Two air outlets in the ceiling of an outdoor cabinet need cover from drips that come through the vented roof above, while warm air still gets out to front and rear.

The datum is the centre of the ceiling's top face, with x across, y in depth and z up. The outlets are 125 mm square, at x ±85. Their filters stand up to z 14.5. The ceiling has six 7 mm holes for fixings, at x 0 and ±180, y ±90, with nuts from below. A foam seal under your part is held to 2 mm by washers 15 mm across at these holes. The roof's underside is at z 58 at its lowest point above this area, and its bearers begin at x ±231.

Apart from its own weight it carries nothing. It stays damp for long spells. Yearly need: 2,000.

A plain collar round the filters would leave them open to drips, so this is a closed cap with openings in its walls. It is laser cut from 1.5 mm galvanised sheet; the flanges are folded out first, then the walls, and the corners are welded, dressed and zinc primed before powder coating, as welding burns off the zinc.

The cap is 330 × 150 mm, which spans both outlets. It is 35 mm high and stands on the 2 mm seal, so its top is at z 37, with 21 mm for air below the roof. Each long wall has six slots of 44 × 12 mm, facing front and rear. Their lower edges are at z 17, above the filters' tops, and a film of water on the ceiling can't run in. The twelve slots give about 62 cm².

The flange is 28 mm wide. It puts the fixings 15 mm outside the walls and leaves room for the foam on both sides of the washers. The fixings are six M5 × 12 studs, welded under the flange before coating; they are bought parts, and the program leaves them out.

The part in CadQuery (millimetres):

```python
"""Ceiling frame. A cap over the outlet filters: its top sheds drips, and the air leaves by slots high in its walls.

z = 0 is the flange's underside, 2 mm above the ceiling's top face. The weld studs are left out.
"""

from math import cos, radians
import cadquery as cq

T = 1.5
BEND = 2 * T  # outside radius
SEAM = 0.2
RELIEF = 3.5
FRAME = (330, 150, 35)
FRAME_FLANGE = 28
AIR_SLOT, AIR_PITCH, AIR_COUNT, AIR_Z = (44, 12), 52, 6, 21  # high in the frame's long walls


def folded(plane, wall, reach):
    """Two opposite flanges, each with the bend that leads up into its wall."""
    x, c = wall + T, cos(radians(45))  # the bend's centre is at (x, BEND)
    flange = (
        cq.Workplane(plane)
        .moveTo(wall + FRAME_FLANGE, 0)
        .lineTo(x, 0)
        .threePointArc((x - BEND * c, BEND - BEND * c), (x - BEND, BEND))
        .lineTo(wall, BEND)
        .threePointArc((x - T * c, BEND - T * c), (x, T))
        .lineTo(wall + FRAME_FLANGE, T)
        .close()
        .extrude(reach, both=True)
    )
    return flange.union(flange.rotate((0, 0, 0), (0, 0, 1), 180))


def pan(width, length, depth):
    """A sheet with four walls folded down from its top; the walls end at z = 0."""
    # Corner gaps and reliefs are welded shut and dressed before coating; the weld metal is left out
    outer, inner = (
        cq.Workplane("XY")
        .box(width - 2 * inset, length - 2 * inset, depth - inset, centered=(True, True, False))
        .faces(">Z")
        .edges()
        .fillet(BEND - inset)
        for inset in (0, T)
    )
    reliefs = (
        cq.Workplane("XY", origin=(0, 0, depth))
        .rarray(width, length, 2, 2)
        .box(2 * RELIEF, 2 * RELIEF, 2 * RELIEF)
    )
    gaps = (
        cq.Workplane("XY")
        .rarray(width, length - 2 * T - SEAM, 2, 2)
        .box(2 * T, SEAM, depth, centered=(True, True, False))
    )
    return outer.cut(inner).cut(reliefs).cut(gaps)


long, wide, high = FRAME

# the flanges meet at welded seams
flanges = (
    cq.Workplane("XY")
    .rect(long + 2 * FRAME_FLANGE, wide + 2 * FRAME_FLANGE)
    .rect(long + 2 * T, wide + 2 * T)
    .extrude(T)
)
seams = (
    cq.Workplane("XY")
    .rarray(1, wide + 2 * T - SEAM, 1, 2)
    .rect(long + 2 * FRAME_FLANGE, SEAM)
    .extrude(T)
)
air_slots = (
    cq.Workplane("XZ", origin=(0, 0, AIR_Z))
    .rarray(AIR_PITCH, 1, AIR_COUNT, 1)
    .box(*AIR_SLOT, wide)
    .edges("|Y")
    .fillet(3)
)

frame = (
    folded("XZ", long / 2, wide / 2 - T - SEAM)
    .union(folded("YZ", wide / 2, long / 2))
    .union(flanges.cut(seams))
    .union(pan(long, wide, high - BEND).translate((0, 0, BEND)))
    .cut(air_slots)
)

result = frame
```
